On each side of a pipe crawler a chain links the front and rear axles, which turn at the same speed. The same sprocket sits on all four, inside a sealed hull. 1,200 are needed a year.

- Chain: ISO 606 number 04, pitch 6 mm, roller 4 mm, 2.8 mm between the inner plates, 6.6 mm wide over all.
- Shaft 10 mm, with a 3 mm key that stands 1.2 mm proud. On the rear axle the key is 8 mm long with round ends.
- The piece fills 8 mm of a clamped stack. From its inner face, the chain's middle lies at 1.3 mm, and a fixed wall with a 20 mm hole begins at 6.5 mm.
- At 8 mm it meets a ball bearing, and may touch only the inner ring, 15.8 mm across.
- It enters the hull on its axle through a 34 mm bore.
- Peak torque 6 N m.

The 34 mm bore settles the number of teeth. Sixteen measure 33.4 mm across; seventeen would measure about 35.3. The pitch radius is 15.4 mm, so 6 N m pulls the chain with 390 N.

The rear key is the tight spot. It presses on the keyway with 1,200 N over 5 × 1.2 mm, or 200 MPa, which is about where plain stainless steel yields. 16MnCr5, case-hardened, bears that and resists wear at the teeth. The piece is turned, its teeth are milled and its keyway is broached; the bore is ground after hardening.

The teeth are 2.6 mm thick. Over their outer 3 mm they thin by 0.8 mm a side, so a 1 mm tip finds its way between the chain's plates. The hub is 18 mm across and passes the 20 mm hole. Its last millimetre steps down to 15.5 mm, to touch the bearing's inner ring alone.

The part in CadQuery (millimetres):

```python
"""Sprocket."""

from math import cos, pi, radians, sin
import cadquery as cq

LEAD = 0.5  # lead-in chamfer
KEY = 3
KEY_PROUD = 1.4
MOTOR_Y = 17
MITRE_BACK = 22
CHAIN_PITCH, ROLLER_D, SPROCKET_TEETH, SPROCKET_D, SPROCKET_T = 6, 4, 16, 33.4, 2.6  # ISO 606 chain 04
TOOTH_RELIEF, TOOTH_RELIEF_H = 0.8, 3  # ISO 606 side relief: the teeth thin toward their tips, and so find their way between the chain's plates
SPROCKET_R = CHAIN_PITCH / 2 / sin(pi / SPROCKET_TEETH)
SPROCKET_Y = MOTOR_Y + MITRE_BACK
BEARING_Y = (47, 60)
AXLE_END_D = 10


def keyway(d, length):
    """The way for a key in a hub of bore d, on +x."""
    return cq.Workplane("XY").box(d / 2 + KEY_PROUD, KEY, length, centered=(False, True, False))


seat, flare, length = ROLLER_D / 2 + 0.05, radians(25), BEARING_Y[0] - SPROCKET_Y
full = SPROCKET_D - 2 * TOOTH_RELIEF_H
rim = [
    (full / 2, 0),
    (SPROCKET_D / 2, TOOTH_RELIEF),
    (SPROCKET_D / 2, SPROCKET_T - TOOTH_RELIEF),
    (full / 2, SPROCKET_T),
]
hub = [
    (18 / 2 + 0.8, SPROCKET_T),
    (18 / 2, SPROCKET_T + 0.8),
    (18 / 2, length - 1),
    (15.5 / 2, length - 1),
    (15.5 / 2, length),
    (AXLE_END_D / 2 + LEAD, length),
    (AXLE_END_D / 2, length - LEAD),
]

(x0, y0), (x1, y1) = [
    (-seat * sin(flare) + run * cos(flare), seat * cos(flare) + run * sin(flare)) for run in (0, 4)
]
gap = (
    cq.Workplane("XY")
    .moveTo(x0, y0)
    .threePointArc((-seat, 0), (x0, -y0))
    .lineTo(x1, -y1)
    .lineTo(x1, y1)
    .close()
    .extrude(SPROCKET_T)
    .val()
)
gaps = (
    cq.Workplane("XY")
    .polarArray(SPROCKET_R, 0, 360, SPROCKET_TEETH)
    .eachpoint(lambda loc: gap.moved(loc))
)

result = (
    cq.Workplane("XZ")
    .polyline([(AXLE_END_D / 2, 0), *rim, *hub])
    .close()
    .revolve(360, (0, 0, 0), (0, 1, 0))
    .cut(gaps)
    .cut(keyway(AXLE_END_D, length))
)
```
